Three AA cells lie side by side in the plastic battery bay of a toy. This part ends the row electrically, at the plus and at the minus end, and passes the current to a lead behind the bay.

Interfaces, measured from the bay's floor:
- The cell's axis is 7.3 mm above the floor, square to the end wall. The cell's button is 5.1 mm across; at the minus end a coil spring 4.8 mm across is soldered on instead.
- The floor is 1.5 mm thick, with a slit 3.4 by 0.6 mm against the end wall, centred on the cell.
- The lead or component wire is about 0.5 mm thick.

Room: 15 mm above the floor, 7 mm to each side of the cell's axis, 5 mm behind the floor.

It carries 0.75 A, must resist corrosion and must stay put when cells are changed. Needed: 200,000 a year.

A flat plate against the end wall is enough, since the wall backs it. I blank it from 0.5 mm mild steel, pierce it in the same stroke and nickel-plate it, so that it takes solder and does not rust against the cell.

The plate is 13 mm high and 11 wide. That covers button and spring with room to spare and stays clear of whatever is next in the row. A tab 3.2 mm wide passes through the slit and is bent 60° behind the floor, with an inside radius of 0.5 mm. The bend locks the plate without a screw, and is made after fitting because a bent tab would not go through.

The same tab is the solder tag. It reaches 5.6 mm from the floor line in the flat and has a 1 mm hole for the wire, so plus and minus ends use one part.

CAD program (CadQuery, mm):

```python
"""End contact. Its tab passes through the bay's floor and is bent over behind it"""

import math
import cadquery as cq

WALL = 1.5
CONTACT_T = 0.5
CONTACT_SIZE = (13, 11)
TAB_W = 3.4
TAB_BEND = (0.5, 60)
TAG_HOLE = (-4, 1)

# In the flat: x from the bay's floor outward, y along the row of cells. A single contact has a solder tag.
(high, wide), tab, w = CONTACT_SIZE, -5.6, TAB_W - 0.2

(radius, angle), line = TAB_BEND, -WALL + 0.15
hinge = (line, 0, CONTACT_T + radius)
allowance = math.radians(angle) * (radius + CONTACT_T / 2)

plate = (
    cq.Workplane("XY")
    .box(high, wide, CONTACT_T, centered=(False, True, False))
    .edges("|Z and >X").fillet(2)
    .edges("|Z and <X").fillet(0.5)
)
root = cq.Workplane("XY", origin=(line, 0, 0)).box(-line, w, CONTACT_T, centered=(False, True, False))

bend = (
    cq.Workplane("YZ", origin=(line, 0, CONTACT_T / 2))
    .rect(w, CONTACT_T)
    .revolve(angle, (0, radius + CONTACT_T / 2), (1, radius + CONTACT_T / 2))
)

tip = (
    cq.Workplane("XY", origin=(tab, 0, 0))
    .box(line - allowance - tab, w, CONTACT_T, centered=(False, True, False))
    .edges("|Z and <X").fillet(0.8)
    .pushPoints([(TAG_HOLE[0] - tab, 0)])
    .circle(TAG_HOLE[1] / 2)
    .cutThruAll()
    .translate((allowance, 0, 0))
    .rotate(hinge, (hinge[0], 1, hinge[2]), angle)
)

result = plate.union(root).union(bend).union(tip)
```
